Air enters a switch's fan module through this part, which also keeps fingers out and radio noise in. It must conduct and connect the module to the metal roof of its bay.

Datum: fan axis; y = 0 on the fan's intake face, positive toward the outside. Points are (x, z), seen from outside: x to the right, z up.

- Fan: 40 × 40 mm, 38 mm bore. Three 2.9 mm screws pass at (16, ±16) and (−16, −16); a 4 mm lamp spacer at (−16, 16).
- The fan and the part stand in a steel carrier, with its floor at z = −20 and its sides at x = ±20.1.
- A plastic frame clamps the part from outside. Its top has a notch about 26.5 mm wide at its narrowest, 6 mm deep, with its floor at z = 18.8.
- Roof underside: z = 20.5. A conductive foam strip, 26 × 4 × 1 mm, goes between and needs a 30% squeeze.
- A steel latch strip lies flat across the middle and pushes toward the fan with up to 50 N.
- Openings: 5 mm at most in any direction, with as little resistance as possible.
- Quantity: 20,000 a year.

Open area and the 5 mm limit pull against each other, and hexagons settle it with webs of one width. Cells 4.3 mm across flats measure 4.3 / cos 30° = 4.97 mm over the corners. At 4.85 mm pitch the webs are 0.55 mm, and (4.3 / 4.85)² = 79% of the honeycomb is open. The field is 37.4 mm across, just inside the fan's bore. Cells are trimmed or left out along its edge, so about 72% of the whole field is open.

The plate is 0.5 mm galvanised steel, which conducts at every face it touches, including the latch strip. A progressive die makes it; neighbouring cells are punched at different stations, because the webs are too thin to punch together.

The top edge folds outward into a flange 26 mm wide that sits in the frame's notch. Its upper face is at z = 19.8, 0.7 mm under the roof, so the 1 mm strip is squeezed 30%.

Screw holes are 3.2 mm, and the lamp's is 4.4 mm. The latch's push reaches the fan's rim through thin webs, so it has to be tested.

The part in FreeCAD (millimetres):

```python
"""Fan grille. It stands on the carrier's floor; the latch joins it to the bay's walls, and the gasket on its flange to the roof.

Here y runs inward, and the fan's intake face is at y = 21.5.
"""

from math import cos, hypot, radians, sin
import FreeCAD as App
import Part
from FreeCAD import Vector

FAN_GASKET = (26, 4, 1)
FAN = 40
FAN_HOLES = 32
THIN = 0.5
FRAME_Y = 21
FAN_Y = FRAME_Y + THIN
LAMP_BORE = 4.4
COMB, COMB_PITCH, COMB_D = 4.3, 4.85, 37.4                 # honeycomb of the grille
SHELF_L, SHELF_Z = 6, 19.8                                 # the grille's flange, which carries the gasket
# points on the grille are (z, x)
FAN_LAMP, FAN_CORNERS = (FAN_HOLES / 2, -FAN_HOLES / 2), ((1, 1), (-1, 1), (-1, -1))
FAN_SCREWS = [(z * FAN_HOLES / 2, x * FAN_HOLES / 2) for z, x in FAN_CORNERS]


def disc(diameter, z=0, x=0):
    """A disc as thick as the sheet, centred on a point of the grille."""
    return Part.makeCylinder(diameter / 2, THIN, Vector(x, FRAME_Y, z), Vector(0, 1, 0))


def hexagon(z, x):
    """A cell of the honeycomb, as thick as the sheet, with corners up and down."""
    r = COMB / cos(radians(30)) / 2
    corners = [Vector(x + r * sin(radians(a)), FRAME_Y, z + r * cos(radians(a))) for a in range(0, 360, 60)]
    return Part.Face(Part.makePolygon(corners + corners[:1])).extrude(Vector(0, THIN, 0))


def block(width, z):
    """A block as thick as the sheet, centred in x, from z upwards."""
    return Part.makeBox(width, THIN, FAN, Vector(-width / 2, FRAME_Y, z))


rise, shelf = COMB_PITCH * cos(radians(30)), SHELF_Z - THIN / 2
cells = [(row * rise, (i + (row + 1) % 2 / 2) * COMB_PITCH) for row in range(-4, 5) for i in range(-5, 5)]
comb = Part.makeCompound([hexagon(z, x) for z, x in cells if hypot(x, z) < COMB_D / 2])
comb = comb.common(disc(COMB_D)).cut(block(FAN, shelf - 2))

# Sheet bent at an inner radius of its own thickness
bend = Vector(-FAN_GASKET[0] / 2, FAN_Y - 2 * THIN, SHELF_Z - 2 * THIN)
diagonal = Vector(0, cos(radians(45)), sin(radians(45)))
points = [
    Vector(bend.x, y, z)
    for y, z in (
        (FAN_Y, shelf - 1.5),
        (FAN_Y, SHELF_Z - 2 * THIN),
        (FAN_Y - 2 * THIN, SHELF_Z),
        (FAN_Y - SHELF_L, SHELF_Z),
        (FAN_Y - SHELF_L, SHELF_Z - THIN),
        (FRAME_Y - THIN, SHELF_Z - THIN),
        (FRAME_Y, SHELF_Z - 2 * THIN),
        (FRAME_Y, shelf - 1.5),
    )
]
profile = Part.Wire([
    Part.LineSegment(points[0], points[1]).toShape(),
    Part.Arc(points[1], bend + diagonal * (2 * THIN), points[2]).toShape(),
    Part.LineSegment(points[2], points[3]).toShape(),
    Part.LineSegment(points[3], points[4]).toShape(),
    Part.LineSegment(points[4], points[5]).toShape(),
    Part.Arc(points[5], bend + diagonal * THIN, points[6]).toShape(),
    Part.LineSegment(points[6], points[7]).toShape(),
    Part.LineSegment(points[7], points[0]).toShape(),
])
flange = Part.Face(profile).extrude(Vector(FAN_GASKET[0], 0, 0))

grille = block(FAN, -FAN / 2)
grille = grille.makeFillet(1.5, [e for e in grille.Edges if abs(e.tangentAt(e.FirstParameter).y) > 0.9])
grille = grille.cut(block(FAN_GASKET[0] + 1.6, shelf - 1.1)).fuse(flange).cut(comb)
for z, x in FAN_SCREWS:
    grille = grille.cut(disc(3.2, z, x))
grille = grille.cut(disc(LAMP_BORE, *FAN_LAMP))

result = grille.removeSplitter()
Part.show(result)
```
